Two of these carry the tilting mock cannon of a toy robot, one on each side of it. Heights are from the deck's top, on the post's centre line.

- The posts' centre lines are 12 mm apart, and a hub 6.2 mm wide turns between them.
- Each stands over a pocket in the deck, 5.06 mm fore and aft by 3.26 across and 3.56 deep, with a 3.0 mm hole through the 2.44 mm below it.
- The pivot, 16 mm up, is a cross-shaped axle 4.2 mm across that turns in the post.
- An O-ring, 4 x 1.5 mm, sits in the post and must be squeezed 20 to 25% onto the axle, to hold the cannon's tilt.
- A sideways knock on the muzzle puts 21.5 N on the post at the pivot, fore or aft, and 3 N sideways. Pulled up hard, the post should come out unbroken.
- Over each post, barrels pass at least 36 mm above the deck.
- The robot is a peg-and-beam kit: like its other beams, the post has 3 mm holes and pegs 2.3 mm long, on a 6 mm grid, to build on.

Needed: 100,000 a year, for indoor play.

Bending at the foot decides the design: 21.5 N x 16 mm = 344 N mm. A round peg would turn in its hole and be weak, so the foot is a tenon 5 x 3.2 and 3.5 long that fills the pocket. Its section modulus is 13.3 mm³ that way, which gives 26 MPa. The 3 N sideways adds 48 N mm on 8.5 mm³, so about 31 MPa in all, under the 40 or so at which ABS yields. A slit peg on its end only holds it down, and lets go when the post is pulled hard.

The post is 5.6 wide, which leaves 0.1 beside the hub. The axle turns in a 4.45 hole. On one face this opens into a gland 6.5 across and 1.9 deep: 1.15 of room for a 1.5 cord, a squeeze of 23%. The beam's side pockets are left out round the gland so that it has a full wall.

It is injection moulded in ABS, parted along its middle. The pegs lie in the parting, and the holes and gland run along the pull.

The model, in CadQuery:

```python
"""Post. The origin is on the pivot's axis, 16 above the deck's top; x runs up, y aft and z across the robot.
Its foot, at -x, is a tenon with a peg on its end, and the gland opens at +z, toward the side from which the pivot axle is pushed in"""

import cadquery as cq

PITCH = 6
BEAM_H = 8.5
FLANGE = 1.1
POCKET = 2  # depth of the beams' side pockets
RING = 1.2  # wall round a hole
HOLE = 3
PEG_L = 2.3
PEG, PEG_SHANK, PEG_SLIT = 3.1, 2.8, 0.8  # the shank's play takes up the scatter of the pitch along a row
BEAD_W, BEAD_LAND, BEAD_BACK = 1.6, 0.3, 0.6  # its width, its length, and from its middle to the tip
LEAD = 0.3
BEARING = 4.45  # round hole in which an axle runs
POST_L = 32
POST_W = 5.6
TENON_W = 5
TENON_T = 3.2
TENON_L = 3.5
GLAND_D = 6.5
GLAND_L = 1.9


def row(count):
    """The places of a beam's holes, about its middle."""
    return [(k - (count - 1) / 2) * PITCH for k in range(count)]


def turned(*points):
    """A profile of (radius, z) points, revolved about z."""
    return cq.Workplane("XZ").polyline(points).close().revolve(360, (0, 0, 0), (0, 1, 0))


def split_peg():
    """Along z; its prongs spring along x."""
    bead, root = PEG_L - BEAD_BACK, 0.05
    beads = turned(
        (1, bead - 0.8),
        (PEG / 2, bead - BEAD_LAND / 2),
        (PEG / 2, bead + BEAD_LAND / 2),
        (PEG_SHANK / 2, PEG_L - 0.15),
        (1, PEG_L - 0.15),
    ).intersect(cq.Workplane("XY").rect(2 * PEG, BEAD_W).extrude(PEG_L))
    shank = turned(
        (0, 0),
        (PEG_SHANK / 2, 0),
        (PEG_SHANK / 2, PEG_L - 0.15),
        (PEG_SHANK / 2 - LEAD, PEG_L),
        (0, PEG_L),
    )
    slit = (
        cq.Workplane("XZ")
        .center(0, root + PEG_L)
        .slot2D(2 * PEG_L, PEG_SLIT, 90)
        .extrude(PEG, both=True)
    )
    return shank.union(beads).cut(slit)


def peg(at, way):
    """Its slit runs along z, the way the mould opens."""
    plane = cq.Plane(origin=at, xDir=(-way[1], way[0], 0), normal=way)
    return cq.Workplane(obj=split_peg().val().moved(cq.Location(plane)))


def pocket(places):
    """A beam's side pocket at +z: its face less the flanges and the rings round the holes."""
    floor = cq.Workplane("XY", origin=(0, 0, POST_W / 2 - POCKET))
    return (
        floor.rect(POST_L - 2 * FLANGE, BEAM_H - 2 * FLANGE).extrude(POCKET)
        .cut(floor.pushPoints(places).circle(HOLE / 2 + RING).extrude(POCKET))
        .cut(floor.circle(BEARING / 2 + RING).extrude(POCKET))
    )


def gland():
    face, floor = POST_W / 2, POST_W / 2 - GLAND_L
    return turned(
        (0, 0),
        (BEARING / 2, 0),
        (BEARING / 2, floor),
        (GLAND_D / 2, floor),
        (GLAND_D / 2, face - LEAD),
        (GLAND_D / 2 + LEAD, face),
        (0, face),
    )


half = POST_L / 2
places = [(x, 0) for x in row(5) if x]
sunk = pocket(places)

post = (
    cq.Workplane("XY")
    .box(POST_L, BEAM_H, POST_W)
    .faces(">Z").workplane()
    .pushPoints(places).hole(HOLE)
    .pushPoints([(0, 0)]).hole(BEARING)
    .cut(sunk)
    .cut(sunk.mirror("XY"))
)

# They stand over the odd holes and under the even ones.
for k, x in enumerate(row(5)):
    side = (-1) ** k
    post = post.union(peg((x, side * BEAM_H / 2, 0), (0, side, 0)))
post = post.union(peg((half, 0, 0), (1, 0, 0)))

post = post.union(cq.Workplane("XY").circle((BEAM_H - 0.2) / 2).extrude(POST_W / 2)).cut(gland())

# the tenon's root
root_end = row(5)[0] - HOLE / 2 - 0.1
root = cq.Workplane("XY").box(root_end + half, HOLE, POST_W).translate(((root_end - half) / 2, 0, 0))
tenon = (
    cq.Workplane("XY")
    .box(TENON_L, TENON_W, TENON_T)
    .faces("<X").edges("|Z").chamfer(LEAD)
    .translate((-half - TENON_L / 2, 0, 0))
)

result = post.union(root).union(tenon).union(peg((-half - TENON_L, 0, 0), (-1, 0, 0)))
```
